This is the central body of a small servo, 100,000 a year, in a 29.5 x 12.2 mm cut-out. Positions are from the servo's centre and underside. It meets covers at z = 1.8 and 17.3; four 1.4 mm screws pass at x = ±13.1, y = ±4.4.

It holds a motor (12 mm round, 10 over flats, face at z = 15.4 with a 4 mm boss 0.6 high, shaft up to 17.3, x = -7.2), a 9 mm square sensor (top z = 10.6) and, above it, a 3 x 5 x 3 bush (base z = 11.45), both at x = 4.7. Gear pins start at x = -1.9, z = 15.9 (1.5 mm) and x = -7.6, z = 17.8 (0.8 mm). A 9 mm wheel turns on the first from z = 16.4, with a 3.4 mm recess 1.1 deep beneath; the second pin's gear rests at z = 18.9. The pins' upper ends sit in the upper cover, which has 1 mm walls and must be centred on this part.

An output lug, 4.2 mm long and 3.1 wide, its foot at z = 14.5, must stop at ±95 degrees from +x under 0.72 N m. A 5.2 x 2.8 mm lead grommet sits at z = 5.5 in the +x wall. A circuit board 9.4 mm wide, its top at z = 3.2, needs ledges above it. Moulds have no slides.

Motor, bush and pins must keep their distances, so one part holds them all. I mould it in PA6-GF30, stiff enough for the pins and cheap at this volume.

A 0.8 mm deck at z = 15.4 to 16.2 divides gears from motor. That is too thin to grip the 1.5 mm pin, so a 3 mm boss rises inside the wheel's recess to z = 17.5 and gives 1.6 mm of depth. The second pin stands almost over the motor shaft. A hood bridges the shaft and carries it, cut back to clear the 9 mm wheel so that the wheel drops straight on.

The bush sits in a 7 mm cup tied to both side walls. Above it, a well in the deck ends at ±95 degrees and stops the lug. Six ribs pinch the sensor, and the motor pocket pinches the flats by 0.045 mm a side at the deck.

The lead slot opens at the lower rim, so core and cavity part straight. The outside is drafted 0.5 degrees about its 29 x 11.7 mm mid-height size.

The part in FreeCAD (millimetres):

```python
"""Middle case."""

import FreeCAD as App
import Part
from FreeCAD import Vector
from math import cos, radians, sin, tan

CASE_L, CASE_W, CORNER_R = 29, 11.7, 1.2
WALL, RIB, DRAFT = 1, 0.8, 0.5
LIP_H = 1
TOP_LIP_PLAY = 0.01
LEAD_IN = 0.3
LOW_SEAM_Z = 1.8
TOP_SEAM_Z = 17.3
SEAM_BREAK = 0.08
SCREW_X = 13.1
SCREW_Y = 4.4
SCREW_HOLE_D = 1.5
COLUMN_R = 1.55
SCREWS = [(i * SCREW_X, j * SCREW_Y) for i in (-1, 1) for j in (-1, 1)]
DECK_Z, DECK_T, LIP_GAP_XS, CORING = 16.2, 0.8, (-4.6, 7.4), (11.5, 2.2, 4)


class Gear:
    """Involute spur teeth; topping is taken off the outside diameter."""

    def __init__(self, module, teeth, shift, topping=0):
        self.pitch_d = module * teeth
        self.tip_d = self.pitch_d + 2 * module * (1 + shift) - topping


MOTOR_PINION, FIRST_WHEEL = Gear(0.2, 9, 0.5, 0.05), Gear(0.2, 44, -0.5)
SECOND_PINION, THIRD_WHEEL = Gear(0.2, 9, 0.5, 0.05), Gear(0.2, 48, -0.5)
GEAR_ROOM = 0.15
OUTPUT_X, PIN_X = 4.7, -1.9
SHORT_PIN_X = PIN_X - (SECOND_PINION.pitch_d + THIRD_WHEEL.pitch_d) / 2
MOTOR_X = PIN_X - (MOTOR_PINION.pitch_d + FIRST_WHEEL.pitch_d) / 2
TRAVEL = 180
OVERTRAVEL = 5
FIRST_Z = 16.4
SECOND_Z = 18.9
FIRST_RECESS_H = 1.1
MAIN_PIN_D = 1.5
MAIN_PIN_Z = 15.9
MAIN_BOSS_D = 3
SHORT_PIN_D = 0.8
SHORT_PIN_Z = 17.8
SHORT_BOSS_D = 1.9
PIN_GRIP = 0.01
PIN_CHAMFER = 0.15
END_FLOAT = 0.15
HOOD_R, HOOD_UNDER_Z, HOOD_Z = 3, 17.45, SECOND_Z - END_FLOAT
LUG_R, LUG_W, LUG_Z, WELL_WALL = 4.2, 3.1, 14.5, 1.2
TRACK_Z = LUG_Z - GEAR_ROOM
LOWER_BUSH = (3, 5, 3)
LOWER_BUSH_Z = LUG_Z - 0.05 - LOWER_BUSH[2]
SEAT_GRIP = 0.02
MOTOR_D, MOTOR_FLATS, MOTOR_L, MOTOR_Z = 12, 10, 12, DECK_Z - DECK_T
MOTOR_BOSS_D = 4
MOTOR_BOSS_H = 0.6
MOTOR_STEP_H = 0.2
POT_W = 9
POT_H = 4
POT_Z = 10.6
POT_CHAMFER = 0.3
BOARD_T = 0.8
BOARD_Z = MOTOR_Z - MOTOR_L - MOTOR_STEP_H - BOARD_T
LEDGE_T, LEDGE_Y, RIB_GRIP, PILOT_PLAY = 0.9, 4, 0.045, 0.02
LEAD_Z = 5.5
GROMMET_W = 5.2
GROMMET_H = 2.8
GROMMET_R = 0.5
SWELL = (TOP_SEAM_Z - LOW_SEAM_Z) / 2 * tan(radians(DRAFT))  # the middle case is drafted about its half height


def lean(height, angle=DRAFT):
    return height * tan(radians(angle))


def joined(z, *parts):
    """A closed wire at height z through points (x, y) and quarter arcs (x, y, radius, start angle)."""
    pieces = []
    for part in parts:
        if len(part) == 2:
            point = Vector(part[0], part[1], z)
            pieces.append((point, point, None))
        else:
            x, y, r, start = part
            arc = Part.makeCircle(r, Vector(x, y, z), Vector(0, 0, 1), start, start + 90)
            pieces.append((arc.valueAt(arc.FirstParameter), arc.valueAt(arc.LastParameter), arc))
    edges = []
    for i, (first, last, arc) in enumerate(pieces):
        edges.append(Part.makeLine(pieces[i - 1][1], first))
        if arc:
            edges.append(arc)
    return Part.Wire(edges)


def rounded(length, width, r, z, x=0):
    a, b = length / 2 - r, width / 2 - r
    return joined(z, (x + a, b, r, 0), (x - a, b, r, 90), (x - a, -b, r, 180), (x + a, -b, r, 270))


def case_outline(z, inset=0):
    return rounded(CASE_L - 2 * inset, CASE_W - 2 * inset, CORNER_R - inset, z)


def room_outline(z, inset, column_r):
    """The inside of the case, with a screw column standing in each corner."""
    a, b = CASE_L / 2 - inset, CASE_W / 2 - inset
    u, v = SCREW_X - column_r, SCREW_Y - column_r
    return joined(
        z,
        (u, b), (SCREW_X, SCREW_Y, column_r, 180), (a, v),
        (a, -v), (SCREW_X, -SCREW_Y, column_r, 90), (u, -b),
        (-u, -b), (-SCREW_X, -SCREW_Y, column_r, 0), (-a, -v),
        (-a, v), (-SCREW_X, SCREW_Y, column_r, 270), (-u, b),
    )


def drafted_disc(x, d, z0, z1, angle=DRAFT, y=0, seam=0):
    """A disc drawn from z0 to z1, narrowing by the mould's draft, with its seam at the given angle."""
    r0, r1 = d / 2, d / 2 - lean(abs(z1 - z0), angle)
    if z1 < z0:
        z0, z1, r0, r1 = z1, z0, r1, r0
    body = Part.makeCone(r0, r1, z1 - z0, Vector(x, y, z0))
    if seam:
        body.rotate(Vector(x, y, 0), Vector(0, 0, 1), seam)
    return body


def drafted_block(length, width, x, y, z0, z1, angle=DRAFT):
    """A block drawn from z0 to z1, narrowing by the mould's draft."""
    a, b, h = length / 2, width / 2, abs(z1 - z0)
    d = lean(h, angle)
    body = Part.makeWedge(-a, 0, -b, -b + d, -a + d, a, h, b, b - d, a - d)
    body.Placement = App.Placement(Vector(x, y, z0), App.Rotation(Vector(1, 0, 0), 90 if z1 > z0 else -90))
    return body


def turned(x, profile):
    """A solid of revolution about a vertical axis at x, from its (diameter, z) corners."""
    points = [Vector(x + d / 2, 0, z) for d, z in profile]
    return Part.Face(Part.makePolygon(points + points[:1])).revolve(Vector(x, 0, 0), Vector(0, 0, 1), 360)


def socket(x, d, mouth_z, floor_z):
    """A blind hole for a pin, with a lead-in, and a floor that follows the pin's chamfer."""
    edge = PIN_CHAMFER if floor_z > mouth_z else -PIN_CHAMFER
    return turned(x, [(0, mouth_z), (d + 2 * PIN_CHAMFER, mouth_z), (d, mouth_z + edge), (d, floor_z - edge), (d - 2 * PIN_CHAMFER, floor_z), (0, floor_z)])


def lead_slot():
    """The slot in the end wall that takes the grommet and the bottom cover's tongue."""
    slot = drafted_block(2 * WALL, GROMMET_W, CASE_L / 2 - WALL / 2, 0, LOW_SEAM_Z, LEAD_Z + GROMMET_H / 2)
    top = [e for e in slot.Edges if e.BoundBox.ZMin > LEAD_Z and e.BoundBox.YLength < WALL]
    return slot.makeFillet(GROMMET_R, top)


def motor_pocket():
    """Grips the motor's flats under the deck, centres its boss, and runs on, tapered, as the room for its pinion."""
    seat_d, seat_z = MOTOR_BOSS_D + PILOT_PLAY, MOTOR_Z + MOTOR_BOSS_H
    can = drafted_disc(MOTOR_X, MOTOR_D + 2 * PILOT_PLAY, MOTOR_Z, LOW_SEAM_Z, -DRAFT)
    flats = drafted_block(2 * MOTOR_D, MOTOR_FLATS - 2 * RIB_GRIP, MOTOR_X, 0, MOTOR_Z, LOW_SEAM_Z, -DRAFT)
    seat = turned(MOTOR_X, [(0, MOTOR_Z), (seat_d + 0.3, MOTOR_Z), (seat_d, MOTOR_Z + 0.2), (seat_d, seat_z), (MOTOR_BOSS_D - 0.2, HOOD_UNDER_Z), (0, HOOD_UNDER_Z)])
    return can.common(flats).fuse(seat)


def stop_track():
    """The well in the deck in which the stop lug swings; its two ends are the stops, and take 50 MPa in a stall"""
    swing, r = radians(TRAVEL / 2 + OVERTRAVEL), LUG_R + GEAR_ROOM
    top_z = TOP_SEAM_Z + LIP_H
    height, far = top_z - TRACK_Z, 2 * r
    # The two stops meet in a point on the lug's axis of symmetry; leaning the whole plan along it drafts them both
    tip = Vector(OUTPUT_X - LUG_W / 2 / sin(swing), 0, TRACK_Z)
    plan = Part.makePolygon([
        tip,
        tip + Vector(far * cos(swing), -far * sin(swing), 0),
        Vector(OUTPUT_X + far, -far * sin(swing), TRACK_Z),
        Vector(OUTPUT_X + far, far * sin(swing), TRACK_Z),
        tip + Vector(far * cos(swing), far * sin(swing), 0),
        tip,
    ])
    swept = Part.Face(plan).extrude(Vector(-lean(height) / sin(swing), 0, height))
    track = drafted_disc(OUTPUT_X, 2 * r, TRACK_Z, top_z, -DRAFT, seam=180).common(swept)
    return track.fuse(drafted_disc(OUTPUT_X, LOWER_BUSH[1] + 0.4, TRACK_Z, top_z, -DRAFT))


board_top, pot_foot, reach, lip_z = BOARD_Z + BOARD_T, POT_Z - POT_H, CASE_W / 2 - WALL / 2, TOP_SEAM_Z + LIP_H
cup_d, wheel_room_d = LOWER_BUSH[1] + 2 * WALL, FIRST_WHEEL.tip_d + 2 * GEAR_ROOM
# The ribs stand closer at the deck by what their draft takes off down to the potentiometer's flanks
pot_half = POT_W / 2 - RIB_GRIP - lean(MOTOR_Z - POT_Z + POT_CHAMFER)


def rib_pair(x, width, inner_y, foot_z):
    """A rib on each side wall, hanging from the deck."""
    return [drafted_block(width, reach - inner_y, x, side * (reach + inner_y) / 2, MOTOR_Z, foot_z) for side in (-1, 1)]


# The tray in the deck
tray_end = CASE_L / 2 - WALL - RIB
tray = drafted_block(PIN_X + tray_end, CASE_W - 2 * (WALL + RIB), (PIN_X - tray_end) / 2, 0, DECK_Z, lip_z, -DRAFT)
tray = tray.cut([drafted_disc(-SCREW_X, 2 * (COLUMN_R + RIB), DECK_Z, lip_z, y=side * SCREW_Y) for side in (-1, 1)])
tray = tray.fuse([
    drafted_disc(PIN_X, wheel_room_d, DECK_Z, lip_z, -DRAFT),
    drafted_block(OUTPUT_X - PIN_X, LOWER_BUSH[1] - WALL, (OUTPUT_X + PIN_X) / 2, 0, DECK_Z, lip_z, -DRAFT),
])
spread = lean(lip_z - DECK_Z)
coring = Part.makeLoft([
    rounded(CORING[1], CORING[2], RIB / 2, DECK_Z, CORING[0]),
    rounded(CORING[1] + 2 * spread, CORING[2] + 2 * spread, RIB / 2 + spread, lip_z, CORING[0]),
], True, True)

case = Part.makeLoft([
    case_outline(LOW_SEAM_Z, -SWELL),
    case_outline(TOP_SEAM_Z - SEAM_BREAK, SWELL - lean(SEAM_BREAK)),
    case_outline(TOP_SEAM_Z, SWELL + SEAM_BREAK),
], True, True)
# A close lip at each end sets the top cover, and with it the upper ends of the pins; the deck lies sunk between them
lip = Part.makeLoft([
    room_outline(z, WALL + TOP_LIP_PLAY + d, COLUMN_R + TOP_LIP_PLAY + d)
    for z, d in [(TOP_SEAM_Z, 0), (lip_z - LEAD_IN, lean(LIP_H - LEAD_IN)), (lip_z, lean(LIP_H) + LEAD_IN)]
], True, True)
lip = lip.cut(drafted_block(LIP_GAP_XS[1] - LIP_GAP_XS[0], CASE_W, sum(LIP_GAP_XS) / 2, 0, TOP_SEAM_Z, lip_z, -DRAFT))
case = case.fuse(lip)
case = case.cut(tray)
case = case.cut(coring)
room_lean = lean(MOTOR_Z - LOW_SEAM_Z)
room = Part.makeLoft([
    room_outline(LOW_SEAM_Z, WALL - SWELL, COLUMN_R),
    room_outline(MOTOR_Z, WALL - SWELL + room_lean, COLUMN_R + room_lean),
], True, True)
case = case.cut(room)
case = case.cut(lead_slot())

# Six ribs grip the potentiometer; the four at its corners run on as ledges for the board
ribs = []
for side in -1, 1:
    ribs += rib_pair(OUTPUT_X + side * (pot_half + LEDGE_T / 2), LEDGE_T, LEDGE_Y, board_top)
    ribs += rib_pair(OUTPUT_X + side * (pot_half + LEDGE_T / 2), LEDGE_T, POT_W / 2 - 1.2, pot_foot)
ribs += rib_pair(OUTPUT_X, 2 * RIB, pot_half, pot_foot)
case = case.fuse(ribs)

# Cup for the stop track and the bush, tied to both side walls
well_l = pot_half + LEDGE_T / 2
case = case.fuse([
    drafted_disc(OUTPUT_X, 2 * (LUG_R + GEAR_ROOM + WELL_WALL), MOTOR_Z, TRACK_Z - WALL, seam=90),
    drafted_block(well_l, 2 * reach, OUTPUT_X - well_l / 2, 0, MOTOR_Z, TRACK_Z - WALL),
    drafted_disc(OUTPUT_X, cup_d, MOTOR_Z, POT_Z, seam=90),
    drafted_block(2 * RIB, 2 * reach, OUTPUT_X, 0, MOTOR_Z, POT_Z),
]).removeSplitter()
case = case.cut(stop_track())
bush_d, sink_d = LOWER_BUSH[1] - SEAT_GRIP, LOWER_BUSH[1] + 0.3
sink_z = TRACK_Z - (sink_d - bush_d) / 2 / tan(radians(50 / 2))
case = case.cut(turned(OUTPUT_X, [(0, TRACK_Z), (sink_d, TRACK_Z), (bush_d, sink_z), (bush_d, LOWER_BUSH_Z), (0, LOWER_BUSH_Z)]))
case = case.cut(drafted_disc(OUTPUT_X, LOWER_BUSH[0] + 0.6, POT_Z, LOWER_BUSH_Z))

# The hood carries the short pin over the motor pinion, and stands clear of the first wheel, which drops straight onto its pin
hood = drafted_disc(MOTOR_X, 2 * HOOD_R, DECK_Z, HOOD_Z).cut(drafted_disc(PIN_X, wheel_room_d, DECK_Z, HOOD_Z, -DRAFT))
case = case.fuse([hood, drafted_disc(SHORT_PIN_X, SHORT_BOSS_D, HOOD_Z, SECOND_Z)])
case = case.cut(motor_pocket())

# The main pin's boss stands up inside the first gear's hub; both pins are pressed in
case = case.fuse(drafted_disc(PIN_X, MAIN_BOSS_D, DECK_Z, FIRST_Z + FIRST_RECESS_H))
case = case.cut([
    socket(PIN_X, MAIN_PIN_D - PIN_GRIP, FIRST_Z + FIRST_RECESS_H, MAIN_PIN_Z),
    socket(SHORT_PIN_X, SHORT_PIN_D - PIN_GRIP, SECOND_Z, SHORT_PIN_Z),
])
case = case.cut([Part.makeCylinder(SCREW_HOLE_D / 2, TOP_SEAM_Z - LOW_SEAM_Z, Vector(x, y, LOW_SEAM_Z)) for x, y in SCREWS])

result = case.removeSplitter()
Part.show(result)
```
